A spring balancer pulls on the robot's lower arm through a 40 mm rod. The rod leaves the barrel through the cap, and something must keep it on the barrel's axis. Measure from the cap's outer face, inwards. The cap has a 56 mm bore, 35 deep, opening behind into a 70 mm recess. Around the room behind stand springs with 104 mm inside diameter. At full stroke the piston comes to 266. Use two PTFE-lined bushes, 40 × 44 × 40, and a wiper of 40 × 48 × 4 at the outer end. The rod strokes 200 mm; allow 300 N across it at its eye, which then stands 277 outside the cap. There is dust outside and no oil inside. 400 a year.

The further apart the bushes, the less each carries, so I use the depth behind the cap. The tube is 234 long and ends 32 short of the piston. The bush centres lie at 59 and 214, 155 apart. With 300 N at the eye the front bush takes 300 × (277 + 214) / 155 = 950 N, or 0.6 MPa on its 40 × 40.

It is a plain round piece, turned in C45 with the seats ground. The front 35 mm measures 56.06 and is pressed into the cap. Behind it the tube steps up to 62, and this shoulder bears on the cap's inner face, so a rod that drags outwards can't pull the tube through. At 62 it also stays well clear of the springs.

Inside, each bush has a 44 mm seat, and the 42 bore between them forms a stop for both. The wiper's seat is 48, 4 deep, in the mouth.

The model, in CadQuery:

```python
"""Guide tube. z runs outwards along the rod, and the cap's outer face lies at z = 344."""

import cadquery as cq

PRESS = 0.03
LIP_SEAL = {"Shaft": (80, 100, 10), "Tube 4": (60, 80, 8), "Tube 5": (37, 47, 7), "Shaft 6": (17, 25, 7), "Eye": (36, 62, 7), "Rod": (40, 48, 4)}
ROD_D = 40
BARREL_FRONT = 312
CAP_FRONT = 344
SPRING_SEAT = BARREL_FRONT - 3
BUSH_LENGTH = 40
GUIDE_END = 110
GUIDE_SEAT = 56
FRONT_BUSH = SPRING_SEAT - 4  # behind the press fit of the guide tube
EDGE = 0.5

_, wiper, deep = LIP_SEAL["Rod"]

result = (
    cq.Workplane("XY", origin=(0, 0, GUIDE_END))
    .circle((GUIDE_SEAT + 6) / 2)
    .extrude(SPRING_SEAT - GUIDE_END)
    .faces(">Z").edges().chamfer(EDGE)
    # press fit in the cap
    .faces(">Z").workplane()
    .circle(GUIDE_SEAT / 2 + PRESS)
    .extrude(CAP_FRONT - SPRING_SEAT)
    # bore, with a bush at each end
    .faces(">Z").workplane().hole(ROD_D + 2)
    .faces("<Z").workplane().hole(ROD_D + 4, BUSH_LENGTH)
    .faces(">Z").workplane().hole(ROD_D + 4, CAP_FRONT - FRONT_BUSH + BUSH_LENGTH)
    .faces(">Z").workplane().hole(ROD_D + 5, CAP_FRONT - FRONT_BUSH)
    # wiper seat
    .faces(">Z").workplane().hole(wiper, deep)
    .faces("<Z or >Z").edges().chamfer(EDGE)
)
```
